The carrier of a 1U rack patch panel holds three circuit boards, 24 cables and a removable cover behind a 1.5 mm front plate. Sizes in mm: x from the centre, "back" from the plate's rear face, "up" from the panel's underside.

- Boards centred at x = 0 and ±141, undersides 10 up. Each has six M3 fixings, clinch standoffs 10 mm long for 4.2 mm holes: x = -56.5, -22.5, 28.5, 62.5 at 29 back; -39.5, 45.5 at 50 back.
- Cable clamps and earth strips: M3 threads 73.5 back in a face 11 up, at -48, -31, -14, 20, 37 and 54 from each board's centre. The 10 mm clamp screws seat 0.8 above that face and may not poke out below.
- Cover: underside 40.4 up, falling 22° from 41 back. M4 threads at x = ±213.7, 32.4 down the slope.
- Plate windows start 11.2 up. Two 3 mm half-shears, 0.8 high, stand on the plate's rear face at x = ±70.5, 7.5 up, to locate the carrier for welding.
- An M4 earth stud and ties for 24 cables behind the cover, which ends 80.5 back. The cables pull 100 N in all.
- It conducts earth between all these.
- Rack opening 450 wide; depth 125.
- 20,000 a year.

One piece of 1.5 mm galvanised steel, stamped and bent, does the whole job and conducts. It is powder coated with the earth faces masked.

The floor steps up 65.8 mm back to a shelf 11 mm high, where the clamp screws end 1.8 mm above the underside. Behind the shelf a tray falls at 30°. Its edge is cut into 24 T-tabs with 4.5 mm necks and 8.4 mm heads, so a tie cannot slip off. Each takes about 4.2 N: 4.2 × 3.5 / 1.69 = 9 MPa in the neck.

The end walls bend up from the floor, and their 9 mm inward flanges seat the cover. The front flange, for welding to the plate, stops at 11 mm, just under the windows. At 445 mm wide, the base clears the rack by 2.5 mm each side.

Bare sheet would give an M3 screw only three threads. Extruded collars add 1.3 mm, for 2.8 mm of thread. Bends have an inside radius of 1.5 mm, with reliefs at the corners.

CAD program (CadQuery, mm):

```python
"""Base."""

import cadquery as cq
from math import atan2, cos, degrees, radians, remainder, sin, tan

LOCATOR_HOLE = 3.2
LOCATOR_Z = 7.5
GROUP_PITCH, PORT_PITCH, LANE_SHIFT = 141, 17, 3
GROUP_X = [-GROUP_PITCH, 0, GROUP_PITCH]
PORT_X = [(n - 3.5) * PORT_PITCH for n in range(8)]
PAIR_X = [(n - 1.5) * 2 * PORT_PITCH for n in range(4)]
CLAMPS = [g + x + LANE_SHIFT for g in GROUP_X for x in PAIR_X]
COVER_T = 1
COVER_TOP = 41.4
COVER_REAR = -80.5
RIDGE_Y, SLOPE = -41, 22
THUMB_X = 213.7
THUMB_DOWN = 32.4
BASE_T, BASE_W, SHELF_Z, WALL_HEEL = 1.5, 445, 11, 7.3
BEND = 2 * BASE_T  # outer radius of its bends
FLOOR_W = BASE_W - 2 * BEND - BASE_T
STEP_Y, WELD_FLANGE_W, WELD_FLANGE_H, TAB_LEG = -65.8, 416, 11, 12.5
SEAT_LEG = 9  # the cover's seats stay clear of the punch-down tool
COLLAR_EDGE, COLLAR_CORNER = 5, 4.4  # a rounded tab round each thumbscrew's collar stays clear of the last clamp
TRAY_Y, TRAY_SLOPE, TRAY_EDGE, TRAY_CORNER = -85.5, 30, 9, 2.5
TEE_SPAN, TEE_NECK, TEE_HEAD, TEE_TIP, TEE_R = 14, 4.5, (8.4, 3), 15.5, 0.6
LUG_W, POST_DOWN = 12, 9.5
POST_X = (LUG_W - FLOOR_W) / 2
COLLAR_H = 1.3  # tapped collars, M3 in the shelf and M4 in the walls
STANDOFF_D = 4.2
BOARD_SCREWS = [(PORT_X[n] + LANE_SHIFT, y) for y, lanes in ((-29, (0, 2, 5, 7)), (-50, (1, 6))) for n in lanes]
CLAMP_Y = -73.5
STRIP_SCREWS = [-2 * PORT_PITCH, 2 * PORT_PITCH]
M4 = 4
M3 = 3


def along(point, angle, length):
    return point[0] + length * cos(radians(angle)), point[1] + length * sin(radians(angle))


def sloping(y, z, angle):
    """A plane through (0, y, z) that falls to the rear."""
    return cq.Plane((0, y, z), (1, 0, 0), (0, -sin(radians(angle)), cos(radians(angle))))


COVER_PLANE = sloping(RIDGE_Y, COVER_TOP, SLOPE)
TRAY_PLANE = sloping(TRAY_Y, SHELF_Z, TRAY_SLOPE)
THUMBS = [(x, -THUMB_DOWN) for x in (-THUMB_X, THUMB_X)]


def rounded_outline(workplane, corners):
    """A closed outline through corners of x, y, radius; the first corner is sharp."""
    outline = workplane.moveTo(*corners[0][:2])
    for before, corner, after in zip(corners, corners[1:], corners[2:] + corners[:1]):
        x, y, r = corner
        if r == 0:
            outline = outline.lineTo(x, y)
            continue
        back = degrees(atan2(before[1] - y, before[0] - x))
        ahead = degrees(atan2(after[1] - y, after[0] - x))
        half = remainder(ahead - back, 360) / 2
        reach = r / tan(radians(abs(half)))
        middle = along(corner, back + half, r / sin(radians(abs(half))) - r)
        outline = outline.lineTo(*along(corner, back, reach)).threePointArc(middle, along(corner, ahead, reach))
    return outline.close()


def sheet_section(workplane, line, t, radii):
    """The section of a bent sheet, from its middle line and its inside radii."""
    ways = [degrees(atan2(y1 - y0, x1 - x0)) for (x0, y0), (x1, y1) in zip(line, line[1:])]
    left, right = [], []
    for point, before, after, r in zip(line, ways[:1] + ways, ways + ways[-1:], [0, *radii, 0]):
        half = remainder(after - before, 360) / 2
        reach = t / 2 / cos(radians(half))
        left.append((*along(point, before + half + 90, reach), r + t if half < 0 else r))
        right.append((*along(point, before + half - 90, reach), r + t if half > 0 else r))
    return rounded_outline(workplane, left + right[::-1])


def mirrored(half):
    return half + [(-x, *rest) for x, *rest in reversed(half)]


LOCATOR_X = [-GROUP_PITCH / 2, GROUP_PITCH / 2]


def knee(y, z, angle, depth):
    """Where a level face and a slope meet, taken a depth under both."""
    return y + depth * tan(radians(angle / 2)), z - depth


TRAY_KNEE = knee(TRAY_Y, SHELF_Z, TRAY_SLOPE, BASE_T / 2)
BASE_LINE = [(-BASE_T / 2, WELD_FLANGE_H), (-BASE_T / 2, BASE_T / 2), (STEP_Y, BASE_T / 2), (STEP_Y, TRAY_KNEE[1]),
             TRAY_KNEE, along(TRAY_KNEE, 180 + TRAY_SLOPE, BEND)]
RELIEF = BEND + BASE_T
SEAT = knee(RIDGE_Y, COVER_TOP, SLOPE, COVER_T)
WALL_KNEE = knee(*SEAT, SLOPE, BEND)
WALL_FOOT = STEP_Y + RELIEF - BASE_T / 2
WALL = [(-BEND, BEND), (-BEND, WALL_KNEE[1]), WALL_KNEE,
        (COVER_REAR, WALL_KNEE[1] - (WALL_KNEE[0] - COVER_REAR) * tan(radians(SLOPE))), (COVER_REAR, WALL_HEEL), (WALL_FOOT, BEND)]
WELD_TAB = (sloping(0, 0, 0), RELIEF, SEAT[1] - RELIEF, TAB_LEG)
LEVEL_SEAT = (sloping(*SEAT, 90), SEAT[0] + RELIEF, -BASE_T, SEAT_LEG)
SLOPING_SEAT = (sloping(*SEAT, 90 + SLOPE), BASE_T, (SEAT[0] - COVER_REAR) / cos(radians(SLOPE)) - 2 * COVER_T, SEAT_LEG)
COLLAR_TAB = (SLOPING_SEAT[0], THUMB_DOWN - COLLAR_EDGE, THUMB_DOWN + COLLAR_EDGE, BASE_W / 2 - THUMB_X + COLLAR_EDGE)
WALL_FLANGES = [WELD_TAB, LEVEL_SEAT, SLOPING_SEAT]
STANDOFFS = [(g + x, y) for g in GROUP_X for x, y in BOARD_SCREWS]
STRIP_FIXINGS = [g + x + LANE_SHIFT for g in GROUP_X for x in STRIP_SCREWS]


def tray_edge():
    """The tray's rear edge from left to right: x, distance down the slope, corner radius."""
    neck, head, shoulder, r = TEE_NECK / 2, TEE_HEAD[0] / 2, TEE_TIP - TEE_HEAD[1], TEE_R
    tee = mirrored([(-neck, TRAY_EDGE, r), (-neck, shoulder, r), (-head, shoulder, 2 * r), (-head, TEE_TIP, 2 * r)])
    lug = [(-FLOOR_W / 2, TEE_TIP, TRAY_CORNER), (LUG_W - FLOOR_W / 2, TEE_TIP, TRAY_CORNER), (LUG_W - FLOOR_W / 2, TRAY_EDGE, r)]
    tees = [(c + side * TEE_SPAN / 2 + x, s, radius) for c in CLAMPS for side in (-1, 1) for x, s, radius in tee]
    return lug + tees + [(FLOOR_W / 2, TRAY_EDGE, TRAY_CORNER)]


def end_wall():
    x = (BASE_W - BASE_T) / 2
    wall = cq.Workplane("YZ", origin=(x, 0, 0)).polyline(WALL).close().extrude(BASE_T / 2, both=True)
    foot = (sloping(0, 0, -90), WALL_FOOT, -RELIEF, RELIEF)
    for plane, start, end, leg in [foot, *WALL_FLANGES, COLLAR_TAB]:
        line = [(x, -RELIEF), (x, -BASE_T / 2), (BASE_W / 2 - leg, -BASE_T / 2)]
        section = sheet_section(cq.Workplane(plane).workplane(offset=start), line, BASE_T, [BASE_T])
        wall = wall.union(section.extrude(end - start))
    return wall.faces("<X").edges().filter(lambda e: e.Length() < BEND).fillet(COLLAR_CORNER)


wall = end_wall()
base = sheet_section(cq.Workplane("YZ"), BASE_LINE, BASE_T, [BASE_T] * 4).extrude(FLOOR_W / 2, both=True)
base = base.cut(
    cq.Workplane("XY")
    .pushPoints([(side * BASE_W / 2, 0) for side in (-1, 1)])
    .box(BASE_W - WELD_FLANGE_W, 2 * RELIEF, 2 * WELD_FLANGE_H + 1)
)

edge = [(-FLOOR_W / 2, BASE_T, 0), *tray_edge(), (FLOOR_W / 2, BASE_T, 0)]
tray = (
    rounded_outline(cq.Workplane(TRAY_PLANE), [(x, -s, r) for x, s, r in edge])
    .moveTo(POST_X, -POST_DOWN)
    .circle(M4 / 2)  # for the clinch stud
    .extrude(-BASE_T)
)
base = base.union(tray).union(wall).union(wall.mirror("YZ"))

base = base.cut(cq.Workplane("XY").pushPoints(STANDOFFS).circle(STANDOFF_D / 2).extrude(BASE_T))
base = base.cut(
    cq.Workplane("XZ").pushPoints([(x, LOCATOR_Z) for x in LOCATOR_X]).circle(LOCATOR_HOLE / 2).extrude(BASE_T)
)

shelf = cq.Workplane("XY").workplane(offset=SHELF_Z - BASE_T - COLLAR_H)
seats = cq.Workplane(COVER_PLANE).workplane(offset=-COVER_T - BASE_T - COLLAR_H)
shelf_screws = [(x, CLAMP_Y) for x in CLAMPS + STRIP_FIXINGS]
for thread, under, screws in (M3, shelf, shelf_screws), (M4, seats, THUMBS):
    base = base.union(under.pushPoints(screws).circle((thread + BASE_T) / 2).extrude(COLLAR_H))
    base = base.cut(under.pushPoints(screws).circle(thread / 2).extrude(BASE_T + COLLAR_H))

result = base
```
